- Turns a slip ring's rotor along with a camera mount's pan housing, and guides its six leads through a standing hollow shaft.
- Datum: underside of the slip ring's fixed case; depths run down the pan axis.
- Rotor stub: 6.9 mm in diameter, down to 8 mm. The leads leave its end in a 3.3 mm bundle.
- Standing shaft: 10 mm bore, from 4 to 48 mm. It must not be touched.
- Circuit board, fixed to the housing: from 51 to 52.6 mm. Its 8.3 mm bore has two flats 6.9 mm apart.
- A cover lies at 64 mm; the leads bend aside above it.
- Drag to overcome: 0.03 N m, turning endlessly. The rotor's small bearings must not be strained, and the board must come off downward.
- 150 a year.

The torque is small, so fit matters more than strength. I turn a 53 mm tube from 6061-T6, drill it from both ends and mill two flats in one set-up.

The upper end has a 7 mm deep socket that is bonded on the stub up to its shoulder. It stops 1 mm below the fixed case. Its 8.6 mm outside leaves 0.7 mm to the standing shaft.

The lower end is 8 mm across and 6.6 mm over the flats. The 0.3 mm of play in the board keeps side load off the rotor and lets the board slide off. For that the quill must run true: the socket's 0.1 mm of play could set it about 0.7 mm off centre at the board, where 0.15 mm is free to each side, so I true it on the rotor before the bond sets. Since 8 mm is more than 6.9, the quill cannot slip round. The flats are 5 mm long and the nose passes 1.4 mm through the board, so the full board thickness drives.

A 5 mm bore takes the leads, and its lower mouth is rounded. The outside is anodised; the socket is masked for its bond.

The model, in FreeCAD:

```python
"""Quill. Turns the slip ring's rotor by two flats that float in the circuit board's bore, and keeps the leads off the standing shaft.

Origin on the axis at the lower end, 54 mm below the slip ring's fixed case; z runs up."""

import math

import FreeCAD as App
import Part
from FreeCAD import Vector

BOND = 0.1
LEAD_IN = 0.4
SLIP_STUB_D = 6.9
QUILL_D, QUILL_BORE, QUILL_L, QUILL_HEAD_D, QUILL_HEAD_L, QUILL_SOCKET = 8, 5, 53, 8.6, 27, 7
QUILL_FLATS = 6.6
QUILL_FLAT_L = 5
QUILL_NOSE = 0.8


def half_section(*points):
    """The (radius, height) outline of a round piece."""
    return Part.makePolygon([Vector(u, 0, v) for u, v in points])


def block(x, y, z):
    """A box between two values on each axis."""
    return Part.makeBox(abs(x[1] - x[0]), abs(y[1] - y[0]), abs(z[1] - z[0]), Vector(min(x), min(y), min(z)))


r, bore, head, step = QUILL_D / 2, QUILL_BORE / 2, QUILL_HEAD_D / 2, QUILL_L - QUILL_HEAD_L
socket = (SLIP_STUB_D + BOND) / 2

# rounded lower mouth of the bore
k = LEAD_IN * (1 - math.sqrt(0.5))
mouth = Part.Arc(Vector(bore, 0, LEAD_IN), Vector(bore + k, 0, k), Vector(bore + LEAD_IN, 0, 0)).toShape()

# the rest of the outline, with the stub's socket and its 45 degree lead-in
outline = half_section(
    (bore + LEAD_IN, 0),
    (r - QUILL_NOSE, 0),
    (r, QUILL_NOSE),
    (r, step - 1),
    (head, step),
    (head, QUILL_L),
    (socket + LEAD_IN, QUILL_L),
    (socket, QUILL_L - LEAD_IN),
    (socket, QUILL_L - QUILL_SOCKET),
    (bore, QUILL_L - QUILL_SOCKET),
    (bore, LEAD_IN),
)
quill = Part.Face(Part.Wire([mouth] + outline.Edges)).revolve(Vector(0, 0, 0), Vector(0, 0, 1), 360)

for s in (-1, 1):
    quill = quill.cut(block((-r, r), (s * QUILL_FLATS / 2, s * QUILL_D), (0, QUILL_FLAT_L)))

result = quill
Part.show(result)
```
